- Datum: centre of the seam with the cylinder, Z up, angles anticlockwise from above. "Webs" means 60/180/300°.
- Guides three gripper jaws and closes the cylinder.
- Cylinder: 90 mm outside, 56 bore; M5 screws enter 15 at R36, 20/140/260°; 3 mm dowel, 4 high, R36, 330°; M6 bolts, tightened from above, R39, webs; 6.5 mm switches, R40.5, 85/155°.
- Jaws, 0/120/240°: 14.93 wide from Z 3.7 to 43; ribs 24 × 4.43 from Z 21.5; travel 5.9; a wedge works between them.
- Piston: 16 mm rod, stopped at Z −9; bush 18 × 8; O-rings 16×2 and 53×1.5.
- Springs: 12 mm, R17.5, webs, tops at Z 19.5.
- Cover on Z 39: 17.9 pilot; M4 screws R13, ejector springs in 8 mm holes R23.2, webs.
- M5 purge, 215°; shut jaws' grease ducts at R25, Z 12; label 15 × 12.
- 6.9 bar; one jaw may tilt with 75 N·m. 600 yearly.

Three T-slots cut through most of the body's height, so most of the rest goes into the webs. The slots are 15 mm wide with grooves 26 × 4.5 mm, which gives each rib 4.5 mm of bearing per side. Above the grooves 13 mm of metal stays, because a tilting jaw lifts its inner end against it.

Spring pockets enter from below and stop 2 mm under the grooves. Scallops of 25 mm diameter, cut down to a 4.5 mm floor, let a key reach the M6 heads. The label's flat runs out into the 300° scallop. Cut 15 mm wide, it would keep only 11.9 of the 15 mm that the label needs, so I cut it 18.3 wide, with the added 3.3 towards the 240° slot, which leaves 15.2.

A 21 mm boss round the rod reaches down to Z −9. It holds the bush and is the piston's stop. The rod seal sits above the bush and keeps dirt from it. A scoop in the third slot's wall leads purge air past the jaw.

I turn 7075-T6 bar, then mill slots and scallops in one set-up so that the jaws share a centre. Hard anodising gives the slots a wearing face. It adds 0.015 mm to each face, which would close the 3.02 mm dowel hole to 2.99 and the 18 mm bush seat to 17.97, so I have both plugged while it is done, and they keep their machined size.

The part in build123d (millimetres):

```python
"""Housing."""

from math import cos, radians, sin, tan
from build123d import *

UP = (Align.CENTER, Align.CENTER, Align.MIN)
DOWN = (Align.CENTER, Align.CENTER, Align.MAX)
TAP_DRILL = {4: 3.3, 5: 4.2, 6: 5.0, 8: 6.8}
DRILL_POINT, REAM_STOCK = 140, 0.2
EDGE = 0.3
SLIP = 0.02  # play of the dowel, whose hole is plugged during anodising
LEAD_IN = 20  # angle of every chamfer that a seal passes
BODY_D = 90
JAW_ANGLES = (0, 120, 240)
WEB_ANGLES = (60, 180, 300)
MOUNT_R, MOUNT_D = 39, 7  # three M6 mounting bolts, ISO 273 coarse
WELL_R, WELL_D, WELL_SLIT, WELL_ANGLES = 40.5, 7, 4.5, (85, 155)  # C-grooves for round magnetic switches 6.5 across
BODY_SCREW_R, BODY_SCREW_ANGLES = 36, (20, 140, 260)
BODY_SCREW = 5
DOWEL_D = 3
DOWEL_R = 36
DOWEL_ANGLE = 330
DOWEL_IN, DOWEL_DRILL = 6, 7.5
CYLINDER_H = 33
SEAM_CHAMFER = 0.4
BORE_D = 56
FLOOR_T = 6.5
HOUSING_H, TAPER_H, TAPER_ANGLE, RIM_R = 39, 12.5, 11, 2.5
SCALLOP_D, SCALLOP_FLOOR = 25, 4.5
SILL_CHAMFER = 0.5  # the outer edge of each scallop's floor
SILL_ANGLE, SILL_RUN_OUT = 23, 2.3  # it runs out short of the walls
SLOT_W, SLOT_FLOOR = 15, 3.5
GUIDE_W, GUIDE_Z, GUIDE_H = 26, 21.5, 4.5
GUIDE_END, POCKET_D = 10, 18
SPIGOT_H, SPIGOT_PLAY, SPIGOT_LEAD = 6, 0.1, 1
PUSHER_R, PUSHER_D = 23.2, 8  # seats for the springs of a part ejector
PUSHER_DEPTH = 16
COVER_SCREW_R = 13
COVER_SCREW = 4
BODY_THREAD, BODY_DRILL, COVER_THREAD, COVER_DRILL = 16.5, 18.5, 8.5, 11
PURGE_ANGLE, PURGE_Z, PURGE_THREAD, PURGE_MOUTH = 215, 16.5, 5, 6.4  # M5 port for purge air
PURGE_THREAD_L, PURGE_DRILL, PURGE_D, PURGE_DEPTH = 6, 9, 3, 26
PURGE_WAY_D, PURGE_WAY_H, PURGE_WAY_DEPTH = 12, 10, 2.5  # a scoop in the third slot's wall
PURGE_WAY_X, PURGE_WAY_Z = 17, 8.5
PURGE_WAY_Y = PURGE_WAY_D / 2 - SLOT_W / 2 - PURGE_WAY_DEPTH
GREASE_D, GREASE_Z = 3.5, 12  # takes a grease gun's nozzle, and meets a jaw's ducts while that is shut
GREASE_DEPTH = 33  # from the centre of each scallop, square to a slot
LABEL_ANGLE, LABEL_OFFSET, LABEL_Z = 275, 0.85, 14  # a flat for the serial label, open to the third scallop
LABEL_W, LABEL_H, LABEL_DEPTH, LABEL_CORNER = 18.3, 12, 1.2, 2.2  # the scallop takes 3.1 of the width
ROD_SEAL, ROD_GROOVE_D, ROD_GROOVE_W, ROD_GROOVE_Z = (16, 2), 19.5, 2.5, 1.25  # also keeps dirt from the bush
BODY_SEAL, BODY_GROOVE_D, BODY_GROOVE_W, BODY_GROOVE_Z = (53, 1.5), 53.7, 2, -3
STROKE = 7
PISTON_T = 10
STOP_H = 0.5
PISTON_TOP = STOP_H + PISTON_T
BUSH_D = 18  # its seat is plugged during anodising
BUSH_L = 8
BUSH_SUNK = 0.2
BUSH_LEAD = 0.6
GLAND_D, ROD_HOLE_D = 21, 16.3  # the housing's boss round the bush, which stops the piston
GLAND_Z = FLOOR_T + PISTON_TOP + STROKE - CYLINDER_H
BUSH_TOP = GLAND_Z + BUSH_SUNK + BUSH_L
SPRING_R, SEAT_D, SEAT_LEAD = 17.5, 12.5, 0.5  # the closing springs' pockets, which also clock the piston to the housing
SEAT_TOP = 19.5


def polar(r, angle, z=0):
    return (r * cos(radians(angle)), r * sin(radians(angle)), z)


def ring(r, angles, z=0):
    return [polar(r, angle, z) for angle in angles]


def side_plane(r, angle, z):
    """A plane on the body's side that faces outward."""
    return Plane(polar(r, angle, z), x_dir=polar(1, angle + 90), z_dir=polar(1, angle))


def point_h(d):
    return d / 2 / tan(radians(DRILL_POINT / 2))


def hole(d, depth, wide=0, wide_depth=0, mouth=0):
    """A drilled hole from z = 0 down, with its tapped or reamed length and its chamfered mouth."""
    top = wide or d
    outline = [(0, 0), (0, -depth - point_h(d)), (d / 2, -depth)]
    if wide:
        outline += [(d / 2, -wide_depth), (wide / 2, -wide_depth)]
    outline += [(top / 2, (top - mouth) / 2), (mouth / 2, 0)] if mouth else [(top / 2, 0)]
    return turned(outline)


def tapped(size, length, depth, mouth=0):
    return hole(TAP_DRILL[size], depth, size, length, mouth or size + 2 * EDGE)


def reamed(d, length, depth, fit=0):
    return hole(d - REAM_STOCK, depth, d + fit, length, d + 2 * EDGE)


def spring_pocket(depth):
    r = SEAT_D / 2
    return turned([(0, 0), (0, -depth), (r, -depth), (r, -SEAT_LEAD), (r + SEAT_LEAD, 0)])


def turned(outline):
    with BuildPart(mode=Mode.PRIVATE) as part:
        with BuildSketch(Plane.XZ):
            Polygon(*outline, align=None)
        revolve(axis=Axis.Z)
    return part.part


def lead(length):
    """How far a seal's lead-in of that length opens."""
    return length * tan(radians(LEAD_IN))


def sill():
    """What the chamfer takes off the outer edge of a scallop's floor."""
    r, reach = BODY_D / 2 + SILL_RUN_OUT, SILL_RUN_OUT + SILL_CHAMFER
    with BuildPart(mode=Mode.PRIVATE) as part:
        with BuildSketch(Plane.XZ.rotated((0, 0, -SILL_ANGLE / 2))):
            Polygon((r - reach, 0), (r, -reach), (r + reach, 0), align=None)
        revolve(axis=Axis.Z, revolution_arc=SILL_ANGLE)
        with Locations(*ring(r, (-SILL_ANGLE / 2, SILL_ANGLE / 2))):
            Cone(0, reach, reach, align=DOWN)
    return part.part


r, spigot, rod, bush, gland = BODY_D / 2, (BORE_D - SPIGOT_PLAY) / 2, ROD_HOLE_D / 2, BUSH_D / 2, GLAND_D / 2
scallop, scallop_z = SCALLOP_D / 2, SCALLOP_FLOOR - HOUSING_H
holes = {
    "scallop": turned([(0, 0), (0, scallop_z), (scallop, scallop_z), (scallop, -EDGE), (scallop + EDGE, 0)]),
    "well": hole(WELL_D, HOUSING_H + 1, mouth=WELL_D + 2 * EDGE),
    "mount": hole(MOUNT_D, SCALLOP_FLOOR + 1, mouth=MOUNT_D + 2 * EDGE),
    "pusher": hole(PUSHER_D, PUSHER_DEPTH),
    "cover screw": tapped(COVER_SCREW, COVER_THREAD, COVER_DRILL),
    "body screw": tapped(BODY_SCREW, BODY_THREAD, BODY_DRILL),
    "dowel": reamed(DOWEL_D, DOWEL_IN, DOWEL_DRILL, SLIP),
    "purge port": tapped(PURGE_THREAD, PURGE_THREAD_L, PURGE_DRILL, PURGE_MOUTH),
    "purge": hole(PURGE_D, PURGE_DEPTH),
    "grease": hole(GREASE_D, GREASE_DEPTH),
    "spring": spring_pocket(SPIGOT_H + SEAT_TOP),
    "sill": sill(),
}
with BuildPart() as housing:
    with BuildSketch(Plane.XZ) as section:
        Polygon((rod, BUSH_TOP), (bush, BUSH_TOP), (bush, GLAND_Z + BUSH_LEAD), (bush + lead(BUSH_LEAD), GLAND_Z), (gland, GLAND_Z), (gland, -SPIGOT_H),
                (spigot - lead(SPIGOT_LEAD), -SPIGOT_H), (spigot, SPIGOT_LEAD - SPIGOT_H), (spigot, 0),
                (r - SEAM_CHAMFER, 0), (r, SEAM_CHAMFER), (r, HOUSING_H - TAPER_H), (r - TAPER_H * tan(radians(TAPER_ANGLE)), HOUSING_H),
                (POCKET_D / 2 + EDGE, HOUSING_H), (POCKET_D / 2, HOUSING_H - EDGE), (POCKET_D / 2, SLOT_FLOOR), (rod, SLOT_FLOOR), align=None)
        fillet(section.vertices().group_by(Axis.Y)[-1].sort_by(Axis.X)[-1], RIM_R)
        # Seal grooves
        with Locations((BODY_GROOVE_D / 2, BODY_GROOVE_Z)):
            Rectangle(BODY_SEAL[1], BODY_GROOVE_W, align=(Align.MIN, Align.CENTER), mode=Mode.SUBTRACT)
        with Locations((ROD_GROOVE_D / 2, ROD_GROOVE_Z)):
            Rectangle(ROD_SEAL[1], ROD_GROOVE_W, align=(Align.MAX, Align.CENTER), mode=Mode.SUBTRACT)
    revolve(axis=Axis.Z)
    # Three T-slots
    for angle in JAW_ANGLES:
        with BuildSketch(side_plane(0, angle, 0)):
            Polygon((-SLOT_W / 2, SLOT_FLOOR), (SLOT_W / 2, SLOT_FLOOR), (SLOT_W / 2, HOUSING_H - EDGE), (SLOT_W / 2 + EDGE, HOUSING_H),
                    (-SLOT_W / 2 - EDGE, HOUSING_H), (-SLOT_W / 2, HOUSING_H - EDGE), align=None)
        extrude(amount=r, mode=Mode.SUBTRACT)
    with BuildSketch(Plane.XY.offset(GUIDE_Z)):
        with PolarLocations(GUIDE_END + r / 2, len(JAW_ANGLES)):
            SlotCenterToCenter(r, GUIDE_W)
    extrude(amount=GUIDE_H, mode=Mode.SUBTRACT)
    # The purge air's way past the closed jaw to the wedge pocket
    with BuildSketch(Plane.XY.offset(PURGE_WAY_Z).rotated((0, 0, JAW_ANGLES[2]))):
        with Locations((PURGE_WAY_X, PURGE_WAY_Y)):
            Circle(PURGE_WAY_D / 2)
    extrude(amount=PURGE_WAY_H, mode=Mode.SUBTRACT)
    # Jaw face
    for name, radius, angles in (("scallop", r, WEB_ANGLES), ("well", WELL_R, WELL_ANGLES), ("pusher", PUSHER_R, WEB_ANGLES),
                                 ("cover screw", COVER_SCREW_R, WEB_ANGLES)):
        with Locations(*ring(radius, angles, HOUSING_H)):
            add(holes[name], mode=Mode.SUBTRACT)
    with Locations(*ring(MOUNT_R, WEB_ANGLES, SCALLOP_FLOOR)):
        add(holes["mount"], mode=Mode.SUBTRACT)
    with Locations(*[Pos(Z=SCALLOP_FLOOR) * Rot(Z=angle) for angle in WEB_ANGLES]):
        add(holes["sill"], mode=Mode.SUBTRACT)
    # Seam face
    with Locations(*[Pos(at) * Rot(X=180) for at in ring(SPRING_R, WEB_ANGLES, -SPIGOT_H)]):
        add(holes["spring"], mode=Mode.SUBTRACT)
    with Locations(*[Pos(at) * Rot(X=180) for at in ring(BODY_SCREW_R, BODY_SCREW_ANGLES)]):
        add(holes["body screw"], mode=Mode.SUBTRACT)
    with Locations(Pos(polar(DOWEL_R, DOWEL_ANGLE)) * Rot(X=180)):
        add(holes["dowel"], mode=Mode.SUBTRACT)
    # Side
    with Locations(*[side_plane(WELL_R, angle, HOUSING_H / 2) for angle in WELL_ANGLES]):
        Box(WELL_SLIT, HOUSING_H, WELL_D, align=UP, mode=Mode.SUBTRACT)
    with Locations(side_plane(r, PURGE_ANGLE, PURGE_Z)):
        add(holes["purge port"], mode=Mode.SUBTRACT)
        add(holes["purge"], mode=Mode.SUBTRACT)
    with Locations(*[Plane(polar(r, web, GREASE_Z), z_dir=polar(1, slot + 90)) for web, slot in zip(WEB_ANGLES, JAW_ANGLES)]):
        add(holes["grease"], mode=Mode.SUBTRACT)
    with BuildSketch(side_plane(r, LABEL_ANGLE, LABEL_Z)):
        with Locations((LABEL_OFFSET, 0)):
            RectangleRounded(LABEL_W, LABEL_H, LABEL_CORNER)
    extrude(amount=-LABEL_DEPTH, mode=Mode.SUBTRACT)

result = housing.part
```
